Operators plug stage and signal cables into this front panel of a two-channel instrument every day, pushing with up to 50 N. It also fixes the position of the circuit board behind it, to within 0.3 mm. Seen from outside, with x from the centreline and z from the board's top, the left channel has BNC bushes at x = -69.5 and -49.5, z = 7.5. They are 12.7 mm across, with a flat 5.7 mm above the axis. Its DA-15 socket is at (-18.3, 6.3), with 4-40 UNC threads 33.3 mm apart and its flange against the panel; a 2.9 mm lamp is at (-34.3, 15.2). The right channel repeats this 80 mm further on. The panel lies in a recess of 177.8 x 59.8 mm centred at z = 23.2, over M3 threads at x = ±85.5, z = 3.4. It needs an earth path at its inner face. Make 300 a year.

Because the panel locates the board, its holes fit closely where sockets are clamped and loosely elsewhere. The BNC holes follow the flatted bush with 0.3 mm of play, so a bush cannot turn while its nut is tightened. The 3.4 mm post holes leave a 4-40 post just under 0.3 mm each way. The D openings are 1 mm larger all round, so the socket's shell never bears on their edge.

Sheet of 2 mm 6061-T6 is laser-cut to 177.2 x 59.2 mm, 0.3 mm clear of the recess on each side. It is clamped between the socket flanges and their posts, so a push on a stage plug goes into the panel and the frame behind it as well as into solder joints. The two M3 holes are countersunk, with seats 0.2 mm deep that stay free of powder. The inner face is left bare for earthing. The lamps show through 3.5 mm holes.

The model, in OpenSCAD:

```openscad
// Front panel, lying on its inner face: x as seen from outside, y up from the board's top, z outward.

$fn = 96;

M3_CLEAR = 3.4;
STANDOFF_H = 5;
HEIGHT = 67;
FLOOR_GAP = 1.3;
MID_Z = FLOOR_GAP + HEIGHT / 2;
PLAY = 0.3;
PANEL_W = 177.2;
PANEL_H = 59.2;
PANEL_R = 3.5;
PANEL_T = 2;
SCREW_X = 85.5;
SCREW_Z = 15;
SEAT_W = 6;
SEAT_DEPTH = 0.2;
COUNTERSINK_D = 5.5;
FOOT_H = 5;
BOARD_T = 1.6;
BOARD_Z = FOOT_H + STANDOFF_H;
TOP_Z = BOARD_Z + BOARD_T;
LAMP_HOLE = 3.5;
DSUB = [24.7, 33.3];  // 15 ways: shell width, screw spacing
DSUB_H = 6.3;
DSUB_SHELL_H = 7.9;
STAGE_GAP = 1;
CHANNELS = [40, -40];
BNC_XS = [29.5, 9.5];
STAGE_X = -21.7;
STATUS_X = -5.7;
STATUS_H = 15.2;
BNC_H = 7.5;
BUSH_D = 12.7;
BUSH_FLAT = 5.7;
eps = 0.01;

module d_outline(grow = 0) {
    r = 2.5;
    top = (DSUB[0] + 1) / 2;
    bottom = top - DSUB_SHELL_H / tan(80);
    h = DSUB_SHELL_H / 2;
    offset(r = r + grow)
        offset(delta = -r)
            polygon([[-bottom, -h], [bottom, -h], [top, h], [-top, h]]);
}

module bush_outline(grow = 0) {
    r = BUSH_D / 2 + grow;
    difference() {
        circle(r);
        translate([-r, BUSH_FLAT + grow])
            square(2 * r);
    }
}

module front_cutouts() {
    for (c = CHANNELS)
        translate([-c, 0]) {
            for (x = BNC_XS)
                translate([-x, BNC_H])
                    bush_outline(PLAY);
            translate([-STAGE_X, DSUB_H]) {
                d_outline(STAGE_GAP);
                for (s = [-1, 1])
                    translate([s * DSUB[1] / 2, 0])
                        circle(d = M3_CLEAR);
            }
            translate([-STATUS_X, STATUS_H])
                circle(d = LAMP_HOLE);
        }
}

module countersunk_hole() {
    sink = (COUNTERSINK_D - M3_CLEAR) / 2;  // 90 degree head
    translate([0, 0, -PANEL_T])
        cylinder(d = M3_CLEAR, h = PANEL_T + eps);
    translate([0, 0, -sink])
        cylinder(r1 = M3_CLEAR / 2, r2 = COUNTERSINK_D / 2 + eps, h = sink + eps);
}

difference() {
    linear_extrude(PANEL_T)
        difference() {
            translate([0, MID_Z - TOP_Z])
                offset(r = PANEL_R)
                    square([PANEL_W - 2 * PANEL_R, PANEL_H - 2 * PANEL_R], center = true);
            front_cutouts();
        }
    for (s = [-1, 1])
        translate([0, SCREW_Z - TOP_Z, PANEL_T - SEAT_DEPTH]) {
            // screw seats, open to the edge
            linear_extrude(SEAT_DEPTH + eps)
                hull()
                    for (x = [SCREW_X, 1.5 * SCREW_X])
                        translate([s * x, 0])
                            circle(d = SEAT_W);
            translate([s * SCREW_X, 0, 0])
                countersunk_hole();
        }
}
```
